Three pairs of links hang from the claw's round body and carry its prongs. This piece joins them to the body.

The body is 34 mm in diameter, with a ledge of 38 mm diameter that faces up; your part slides on from above and rests there. The links' upper pivots are at 28 mm radius, at 120 degrees, 3 mm above the ledge. The pivots are 3 mm rivets. At each, two links stand 4.6 mm apart, inside to inside. Their ends are rounded to 4.5 mm radius about the rivet, and they swing by about 6 degrees.

The prongs and a prize pull down with some 10 N. When the coil closes the claw, the links push the part up with up to 40 N in all, so it has to be secured both ways, and against turning. It is in full view and gets knocked. 400 a year.

Seen from above, this is a ring with three lugs, so I laser cut it from 6 mm S235. The rivet holes are then drilled and reamed through the lugs from the side, and the piece is chrome plated.

The ring's bore is 34.4 mm, to slide over the body and rest on the ledge. Its outside is 44 mm. The links' ends reach in to 23.5 mm radius, so they clear the ring by 1.5 mm.

Each lug is 4 mm wide, which gives the links 0.3 mm a side. It runs out to 32.5 mm radius and leaves about 3 mm of steel beyond the 3.1 mm hole. The hole is at mid-thickness, 3 mm above the ledge.

The ledge takes the downward load. For the 40 N upward, and against turning, an M3 set screw midway between two lugs bears on the body. The ring's 4.8 mm of radial thickness gives it enough thread.

CAD program (build123d, mm):

```python
"""Claw collar."""

from build123d import *

UP = (0, 0, 1)
RIGHT = (1, 0, 0)
BACK = (0, 1, 0)


def at(origin, z=UP, x=None):
    """A place, by its origin and the ways that its Z and X point."""
    return Plane(origin, x_dir=x, z_dir=z).location


def drill(d, places, reach):
    """Holes along Z of each place, reach to either side of it. Threads are drawn at their major diameter."""
    with Locations(*places) as spots:
        tools = [spot * Solid.make_cylinder(d / 2, 2 * reach, Plane.XY.offset(-reach)) for spot in spots.locations]
    add(tools, mode=Mode.SUBTRACT)


CAN_R = 17
STAR_T = 6
COLLAR_R = 22
COLLAR_PIN = 28
PRONG_T = 4
PIN_D = 3
PRONG_TURNS = (0, 120, 240)
radial = lambda turn, r, z: Rot(0, 0, turn) * at((r, 0, z), RIGHT)

with BuildPart() as collar:
    with BuildSketch():
        Circle(COLLAR_R)
        with PolarLocations(COLLAR_PIN - 3, 3):
            RectangleRounded(15, PRONG_T, 0.5)
        Circle(CAN_R + 0.2, mode=Mode.SUBTRACT)
    extrude(amount=STAR_T)
    drill(PIN_D + 0.1, [Rot(0, 0, turn) * at((COLLAR_PIN, 0, STAR_T / 2), BACK) for turn in PRONG_TURNS], PRONG_T)
    drill(3, [radial(60, COLLAR_R, STAR_T / 2)], 6)

result = collar.part
```
